Behind the pod of a camera plane, a motor drives a pusher propeller. This part joins the motor to a wooden firewall. Datum: centre of the motor's foot, on the thrust line; forward is away from the motor.

- Motor foot: 27 mm across, four M3 holes on a 16 × 19 mm cross, screwed from the front.
- Firewall: its rear face is 2 mm forward, with a 25.4 mm bore for the screw heads. M3 nuts wait in it at 17 mm left and right. An upright slot, 18 mm wide, opens the bore to 17.5 mm above and below the thrust line; leads and cooling air pass at the top.
- Deck: a flat 17.5 mm below the thrust line, running forward under the firewall's opening, which is 14.4 mm wide at the deck.
- Three 2 mm leads leave the motor at the top, 14.3 mm out, 2.3 mm apart.
- Stay within 22 mm of the thrust line.
- Load: thrust up to 10 N forwards, torque 0.1 N m; motor heat.
- The motor is fitted from the rear, after the fuselage is closed. 4,000 a year.

Fitting from the rear means the screws must stand beside the motor, and the nuts are out of sight. So the bracket has two ears, and a foot that guides it in.

It is 2 mm aluminium, laser-cut and bent once, then tumbled and anodised. Aluminium takes the motor's heat, and 2 mm fills the gap to the firewall.

A disc of 14.6 mm radius backs the motor. Thrust presses it on the rim of the 25.4 mm bore, left and right of the upright slot, so the screws carry mainly torque: 0.1 / 0.034 = 3 N each. The ears end 20.7 mm from the thrust line.

The foot is 14 mm wide and reaches 20 mm forward. It slides along the deck and brings the ears to their nuts. The bend has a 2 mm inside radius.

Four short slots take M3 screws on either the 16 or the 19 mm spacing. A notch 9.2 mm wide and 5 mm deep lets the leads through.

CAD program (build123d, mm):

```python
"""Motor bracket. About the motor's foot; forward is -x, up is z. Its slots take screws on 16 or 19 mm spacing; its foot lies on the deck and leads the ears to their nuts"""

from build123d import *

FAR = 80  # side of the square that trims the upright where the bend begins; well over the part's width
BOLT_HOLE = 3.4
MOTOR_HOLES = [(8, 45), (9.5, 135), (8, 225), (9.5, 315)]  # radius, angle: M3 on the standard 16 x 19 cross
PHASE_PITCH = 2.3
BRACKET_T, BRACKET_R, BRACKET_W, BRACKET_L, BRACKET_TOP, BRACKET_DROP = 2, 2, 14, 20, 14.6, 17.5
BRACKET_BOLT_Y, BRACKET_EAR = 17, 7.4  # two screws beside the motor hold the bracket to the firewall


def level(z, x=0, y=0):
    return Plane((x, y, z))


BRACKET_CORNER, BRACKET_CENTRE_D, BRACKET_NOTCH = 3, 6, (4 * PHASE_PITCH, 5)
MOTOR_SLOT = (min(r for r, _ in MOTOR_HOLES), max(r for r, _ in MOTOR_HOLES))


def bracket_upright():
    """A disc under the motor's foot, with two ears, down to where the bend begins."""
    with BuildSketch() as upright:
        Circle(BRACKET_TOP)
        SlotCenterToCenter(2 * BRACKET_BOLT_Y, BRACKET_EAR)
        Rectangle(BRACKET_W, BRACKET_DROP, align=(Align.CENTER, Align.MAX))
        with Locations((0, BRACKET_R + BRACKET_T - BRACKET_DROP)):
            Rectangle(FAR, FAR, align=(Align.CENTER, Align.MAX), mode=Mode.SUBTRACT)
        Circle(BRACKET_CENTRE_D / 2, mode=Mode.SUBTRACT)
        with PolarLocations(sum(MOTOR_SLOT) / 2, 4, 45):
            SlotCenterToCenter(MOTOR_SLOT[1] - MOTOR_SLOT[0], BOLT_HOLE, mode=Mode.SUBTRACT)
        with GridLocations(2 * BRACKET_BOLT_Y, 0, 2, 1):
            Circle(BOLT_HOLE / 2, mode=Mode.SUBTRACT)
        with Locations((0, BRACKET_TOP)):  # the notch for the phase leads
            RectangleRounded(BRACKET_NOTCH[0], 2 * BRACKET_NOTCH[1], BRACKET_CORNER, mode=Mode.SUBTRACT)
    return upright.sketch


inner, outside, upright = BRACKET_T - BRACKET_DROP, BRACKET_R + BRACKET_T, bracket_upright()
with BuildPart() as bracket:
    with BuildSketch(Plane.XZ) as side:
        with BuildLine():
            Polyline((0, 0), (-BRACKET_T, 0), (-BRACKET_T, inner), (-BRACKET_L, inner), (-BRACKET_L, -BRACKET_DROP), (0, -BRACKET_DROP), close=True)
        make_face()
        fillet(side.vertices().sort_by_distance((-BRACKET_T, inner))[0], BRACKET_R)
        fillet(side.vertices().sort_by_distance((0, -BRACKET_DROP))[0], outside)
    extrude(amount=BRACKET_W / 2, both=True)
    fillet(bracket.edges().filter_by(Axis.Z).group_by(Axis.X)[0], BRACKET_CORNER)
    split(bisect_by=level(outside - BRACKET_DROP), keep=Keep.BOTTOM)
    with BuildSketch(Plane.YZ):
        add(upright)
    extrude(amount=BRACKET_T, dir=(-1, 0, 0))

result = bracket.part
```
